We need the main tube of a hinged leg on a foot-driven rocking lounger. Measure everything from the pivot axis.

- A 17.46 mm bush is welded across the tube at the pivot. The frame's fork has its web 34 mm away, and the leg swings 186° inside it.
- A wheel fork is welded on at 454 mm; its axle is at 496 mm.
- A footrest slider runs on the tube, on plastic sleeves made for 25.4 mm square. An 8 mm spring pin locks it from one face. Give at least 200 mm of adjustment in steps of 25 mm or less, with the pin between 41 and 375 mm.

Loads: 400 N along the tube, acting 350 mm off its axis through the slider; or, with the leg resting on a stop at 51 mm, 750 N at the axle, 24° off the tube's line. It lives outdoors. 10,000 a year.

The sleeves fix the outside at 25.4 mm square, which also keeps the slider from twisting. I take S355 steel with a 1.5 mm wall.

Thirteen Ø8.5 holes at 20 mm pitch, from 85 to 325 mm, give 240 mm of adjustment. They pierce one wall only, so the opposite wall stays whole. The first hole is the weak section when the leg rests on its stop: 750 × sin 24° × 411 / 792 mm³ = 158 MPa, against 355. Bending from the footrest load is at most 400 × 350 / 792 mm³ = 177 MPa.

The tube runs 14 mm past the pivot, which leaves 5 mm of metal beyond the bush hole. Its end corners sweep a radius of 19 mm, well inside the fork's web at 34. The bush hole is 17.86 mm, so the bush drops in before welding.

It is sawn from stock tube, drilled, welded and powder coated. The wheel fork blocks the lower end, so the slider goes on over the pivot; the bush's welds are ground flush before coating to let its sleeves pass.

CAD program (CadQuery, mm):

```python
"""Rocker tube."""

from math import cos, radians, sin
import cadquery as cq

INCH = 25.4
BIG = 31.75
LEG_W, LEG_WALL, LEG_CORNER = 25.4, 1.5, 2.5
RAKE = 11
ARC_R, ROCK = 720, 31
FRONT_POST, FRONT_R, RUNNER_FLAT = 254, 125, 424
CROSS_DROPS = (199, 94, 94)  # cross tubes below the rail: front, middle, rear
STRIP_T = 4
STUB_RISE, STUB_REACH = 5, 112  # from the front cross tube to the leg's pivot
LEAN, LEG_TAIL, AXLE_DROP = 24, 14, 42
HOLE_D = 8.5
HOLE_FIRST = 85
HOLE_PITCH = 20
HOLES = 13
PIVOT_SEAT = 45 / 64 * INCH
WHEEL_D = 70

# Heights above the floor, up the runner from its rocking arc to the leg's pivot
ARC_END_Z = BIG / 2 + STRIP_T + ARC_R * (1 - cos(radians(ROCK)))
BEND_END_Z = ARC_END_Z + RUNNER_FLAT * sin(radians(ROCK))
POST_FOOT_Z = BEND_END_Z + FRONT_R * (cos(radians(ROCK)) - sin(radians(RAKE)))
CROSS_Z = POST_FOOT_Z + (FRONT_POST - CROSS_DROPS[0]) * cos(radians(RAKE))
PIVOT_Z = CROSS_Z + STUB_REACH * sin(radians(STUB_RISE))
LEG_L = (PIVOT_Z - WHEEL_D / 2) / cos(radians(LEAN))


def box_tube(width, wall, corner, start, end):
    def bar(size, radius):
        return (
            cq.Workplane("YZ", origin=(start, 0, 0))
            .rect(size, size)
            .extrude(end - start)
            .edges("|X")
            .fillet(radius)
        )

    return bar(width, corner).cut(bar(width - 2 * wall, corner - wall))


LEG_HOLES = [(HOLE_FIRST + k * HOLE_PITCH, 0) for k in range(HOLES)]

# The holes go through the top wall only
holes = (
    cq.Workplane("XY", origin=(0, 0, LEG_W / 2))
    .pushPoints(LEG_HOLES)
    .circle(HOLE_D / 2)
    .extrude(-LEG_W / 4)
)
pivot = cq.Workplane("XZ").circle(PIVOT_SEAT / 2).extrude(LEG_W, both=True)

result = (
    box_tube(LEG_W, LEG_WALL, LEG_CORNER, -LEG_TAIL, LEG_L - AXLE_DROP)
    .cut(holes)
    .cut(pivot)
)
```
